The tank and fan on the left of a benchtop cell-culture cabinet need a cover over their front and top, 80 mm wide and flush with the chamber's acrylic left wall. From that wall's lower front corner, the outline leans back 14° to a height of 524 mm, turns through a 20 mm radius and runs level to the rear wall, 580 mm behind the corner; a 6 mm acrylic side panel stands inside the cover's far edge, an acrylic strip ties the front's near edge to the wall, and the top's near edge rests on nothing. It is wiped with mild detergent or dilute peroxide, may be pushed with 50 N, and is made 150 times a year.

One strip of acrylic covers front and top, so there is no seam at the brow to collect dirt. It is cut flat by laser, bent hot through 76° and annealed, because bending stress would let cement and cleaners craze it.

The sheet is 6 mm thick. With the outer radius at 20 mm to follow the wall, the inner one is 14 mm, well over the one thickness that a hot bend needs. The weakest place is the top's free edge, 74 mm from the side panel: 50 N there, spread over 80 mm of length, gives 50 x 74 / (80 x 6²/6) = 8 MPa, which acrylic bears for a short push.

The lower edge is cut square and starts 1.5 mm up the slope, so its inner corner ends level with the wall's foot. The strip has no holes: side panel and tie strip are cemented behind it, which leaves the outside smooth to wipe.

CAD program (CadQuery, mm):

```python
"""Left cover, drawn with its front lying flat: Y runs up the slope and Z out of it.

The wall's lower front corner is at X = -315, Y = 0, Z = 0.
"""

import cadquery as cq
from math import cos, radians, sin, tan

THIN = 6
SLOPE, BROW = 14, 20  # lean of the front, and its radius into the top
BASE = 8
TOP = 532
HALF = 315
LEFT = -395
REAR = 580
COS, TAN = cos(radians(SLOPE)), tan(radians(SLOPE))


def front_y(z):
    return (z - BASE) * TAN


BROW_S, BROW_Y = (TOP - BASE) / COS, front_y(TOP)
width, start, corner, flange = (LEFT, -HALF), THIN * TAN, BROW_S, REAR - BROW_Y
t, r, angle = THIN, BROW, 90 - SLOPE

c, s = cos(radians(angle)), sin(radians(angle))
outer, inner, tip = (corner, 0), (corner - t * tan(radians(angle / 2)), -t), (corner + flange * c, -flange * s)
middle = sum(width) / 2

result = (
    cq.Workplane("YZ", origin=(width[0], 0, 0))
    .polyline([(start, 0), (start, -t), inner, (tip[0] - t * s, tip[1] - t * c), tip, outer])
    .close()
    .extrude(width[1] - width[0])
    .edges(cq.selectors.NearestToPointSelector((middle, *outer)))
    .fillet(r)
    .edges(cq.selectors.NearestToPointSelector((middle, *inner)))
    .fillet(r - t)
)
```
